A rotator turns a long welding frame between two upright discs. This part projects from a disc and holds one end of the frame.

- Disc: 970 mm across. The part's underside lies 280 mm above the disc's centre, and it is fixed to the disc's face for good.
- The frame's end tube, 640 mm long and 100 mm wide, lies against the underside, 20 mm from the disc.
- On a line 70 mm from the disc, the tube has M12 threads at ±30, ±130 and ±190 mm from the middle, and holes for 12 mm locating pins at ±285 mm.
- Four 12 mm gussets stand on top, at ±80 and ±240 mm.
- Load: half of a 630 kg frame, 3.1 kN, in every direction as the disc turns. The frame's stiff end adds up to 3.7 kNm of bending.
- Nothing may swing outside the disc's rim.
- Volume: 20 a year.

The frame's weight, 70 mm from the disc, bends the part by 3.1 kN × 0.07 m = 0.22 kNm, and its stiff end by up to 3.7 kNm. On a plate 660 mm wide and 20 mm thick that is 89 MPa, before the gussets help. S355 plate is ample, and the thickness also gives the locating pins a long seat.

At 300 mm above centre the disc is still 762 mm wide, so the whole 660 mm edge can be welded. The shelf projects 300 mm. Its outer corners pass within 450 mm of the axis, inside the disc's 485 mm radius.

The outline is cut by laser, with two 22 mm holes near the free edge. The six 13.5 mm screw holes are drilled and the two pin holes reamed, because the pins place the frame. All the screw heads fall between the gussets, where a key reaches them.

CAD program (CadQuery, mm):

```python
"""Bracket shelf. The origin is the middle of its underside; the disc's face is at y = -150, and the gussets stand toward +z."""

import cadquery as cq

CLEAR = {3: 3.4, 4: 4.5, 5: 5.5, 6: 6.6, 8: 9, 10: 11, 12: 13.5, 16: 17.5, 20: 22, 24: 25}


def grid(xs, ys):
    return [(x, y) for x in xs for y in ys]


def both(size):
    return -size, size


FRAME_END = (100, 400, 12)
BRACKET = (660, 300, 20)
FRAME_GAP = 20
BRACKET_SCREWS = grid((*both(30), *both(130), *both(190)), [FRAME_GAP + FRAME_END[0] / 2])
BRACKET_PINS = grid(both(285), [FRAME_GAP + FRAME_END[0] / 2])


def make_bracket_shelf():
    shelf = (
        cq.Workplane("XY")
        .box(*BRACKET, centered=(True, True, False))
        .faces(">Z").workplane(origin=(0, 0, 0))
        .pushPoints(grid(both(280), [90]))
        .hole(CLEAR[20])
    )
    # frame screws
    shelf = (
        shelf.faces(">Z").workplane(origin=(0, -BRACKET[1] / 2, 0))
        .pushPoints(BRACKET_SCREWS)
        .hole(CLEAR[12])
    )
    # frame pins
    return (
        shelf.faces(">Z").workplane(origin=(0, -BRACKET[1] / 2, 0))
        .pushPoints(BRACKET_PINS)
        .hole(12)
    )


result = make_bracket_shelf()
```
